- Caps a tiny winch: holds the end of the string and stops the turns from climbing off the drum.
- The drum is a motor shaft of 5 mm, with two flats 3 mm apart over its last 6 mm. The shaft ends 10 mm above the motor's face, and paper lies 0.2 mm above that.
- A fixed ring lies round the shaft, its top 1.7 mm above the motor's face. Between ring and cap, 5.7 turns of 1 mm twine must lie side by side.
- The string pulls with 8 N in normal work, and with perhaps 17 N for a moment in each cycle.
- 200 cycles, indoors. One a year.

Height is the tight dimension. From the ring to the shaft's end there are 8.3 mm, and the twine needs 6, since 5.7 turns put six strands side by side over most of the way round. So a 2 mm disc level with the shaft's end leaves 6.3 mm for one layer.

The wound twine is 7 mm across. At 11 mm the disc stands 2 mm beyond it all round, and a turn cannot slip over the edge.

The disc is keyed by a hole that copies the shaft with 0.2 mm of play, 5.2 mm across and 3.2 mm over the flats, and is then glued. The string comes up through a 1.3 mm hole 3.5 mm from the centre, where more than 1.2 mm of material is left on both sides.

A knot on top has no room: in 1 mm twine it stands about 2 mm above the disc, and the paper is only 0.2 mm away. So the hole has a 90° countersink from above, 2.6 mm wide, which leaves 0.6 mm to the flat and 0.7 mm to the rim; the string's end is frayed out in it, set in epoxy and trimmed flush, in place of the knot. At 17 N this plug bears on the cone, 4 mm² seen from above, with some 4 N/mm², which is little for acrylic.

I laser-cut it from acrylic sheet: the flats come out sharp without a broach, and the load is small. The string's hole is drilled and countersunk in a jig.

The part in build123d (millimetres):

```python
"""Hub. Its origin is on the shaft's axis, in the disc's underside, 8 mm above the motor's face."""

from build123d import *

MOTOR_SHAFT = 5
MOTOR_FLATS = 3
HUB_D, HUB_L = 11, 2  # the string's end is held in it, and the string winds on the shaft below
HUB_TIE_D, HUB_TIE_R = 1.3, 3.5
HUB_SINK_D, HUB_SINK_ANGLE = 2.6, 90  # the string's end is frayed out in it, set in epoxy and trimmed flush
HUB_BORE, HUB_FLATS = MOTOR_SHAFT + 0.2, MOTOR_FLATS + 0.2  # keyed by the shaft's two flats, and glued


def hub_blank():
    with BuildSketch() as socket:
        Circle(HUB_BORE / 2)
        Rectangle(HUB_D, HUB_FLATS, mode=Mode.INTERSECT)
    with BuildSketch() as blank:
        Circle(HUB_D / 2)
        add(socket.sketch, mode=Mode.SUBTRACT)
    return blank.sketch


with BuildPart() as hub:
    extrude(hub_blank(), amount=HUB_L)
    with Locations((0, HUB_TIE_R, HUB_L)):
        CounterSinkHole(HUB_TIE_D / 2, HUB_SINK_D / 2, counter_sink_angle=HUB_SINK_ANGLE)

result = hub.part
```
